- A fixed point above a swinging wheel arm: the arm's spring and its upper rubber stop push up against it.
- Datum: base plate's top face, straight above the wheel's axle, in the arm's middle plane.
- Spring seat: 30 mm across, its top face 62 mm above the datum, held from below by an M3 screw. It pushes with up to 105 N.
- Rubber stop: 20 mm across, at the same height and 34 mm behind, held by an M4 screw. It pushes with up to 210 N.
- The arm is 40 mm wide and reaches 58 mm behind the datum when level, and 67.5 mm when it has swung down by its full 6 degrees. It rises through an opening in the plate from 66 mm ahead to 46 mm behind.
- The wheel turns 27 mm to one side of the middle plane.
- M5 threads in the plate: 13 mm to either side, 97 mm ahead and behind.
- 400 a year.

Both loads push straight up between two rows of screws, so a bridge carries them with the least metal: one strip of 3 mm S235, laser-cut, bent four times and zinc-plated.

It is 46 mm wide, which takes the 30 mm seat and still leaves 4 mm to the wheel. The legs' inner faces stand 73.5 mm ahead and behind, 15.5 mm beyond the tail of the level arm and 6 mm beyond it when the arm hangs lowest. The feet turn outward, where a key reaches the screws from above.

The roof is weakest at the stop's hole. Taken as a beam on its legs, it sees 6.3 N m there from the stop and 2.2 N m from the spring. With 40.6 mm of net width that is about 140 MPa, 60% of the steel's yield.

The seat's M3 thread is cut straight into the roof. The stop's screw takes the knocks, so its hole is 5.4 mm for a pressed-in M4 nut.

The part in OpenSCAD (millimetres):

```openscad
// Spring tower.
//
// A bridge over the arm: it carries the spring and the upper stop.
//
// z = 0 is the floor, 106 below the brief's datum; y points to the rear.

$fn = 96;

PLATE_Z = 100;
PLATE_T = 6;
PLATE_TOP = PLATE_Z + PLATE_T;
TOWER_T = 3;
TOWER_W = 46;
TOWER_ROOF = 168;
TOWER_Y = 75;
TOWER_FOOT = 106;
TOWER_SCREWS = [for (x = [-13, 13], y = [-97, 97]) [x, y]];
BUMP_Y = 34;
CLEAR_5 = 5.5;
CLINCH_HOLE = 5.4;  // M4 self-clinching nut
eps = 0.1;

// Everything below one skin of the sheet, running on past the feet.
module below(foot, roof, y, roof_r, foot_r) {
    spare = 10 * TOWER_T;
    offset(r = roof_r) offset(delta = -roof_r)
        offset(r = -foot_r) offset(delta = foot_r)
            union() {
                translate([-TOWER_FOOT - spare, foot - spare])
                    square([2 * (TOWER_FOOT + spare), spare]);
                translate([-y, foot - spare])
                    square([2 * y, roof - foot + spare]);
            }
}

// The section of the bent sheet, with inside radii of TOWER_T.
module section() {
    difference() {
        intersection() {
            below(PLATE_TOP + TOWER_T, TOWER_ROOF + TOWER_T, TOWER_Y + TOWER_T / 2,
                  roof_r = 2 * TOWER_T, foot_r = TOWER_T);
            translate([-TOWER_FOOT, PLATE_TOP - TOWER_T])
                square([2 * TOWER_FOOT, TOWER_ROOF - PLATE_TOP + 3 * TOWER_T]);
        }
        below(PLATE_TOP, TOWER_ROOF, TOWER_Y - TOWER_T / 2,
              roof_r = TOWER_T, foot_r = 2 * TOWER_T);
    }
}

// A hole through the sheet that lies on z = 0.
module hole(d) {
    translate([0, 0, -eps])
        cylinder(d = d, h = TOWER_T + 2 * eps);
}

module spring_tower() {
    difference() {
        rotate([90, 0, 90])
            linear_extrude(height = TOWER_W, center = true)
                section();
        for (p = TOWER_SCREWS)
            translate([p[0], p[1], PLATE_TOP])
                hole(CLEAR_5);
        for (h = [[0, 3], [BUMP_Y, CLINCH_HOLE]])
            translate([0, h[0], TOWER_ROOF])
                hole(h[1]);
    }
}

spring_tower();
```
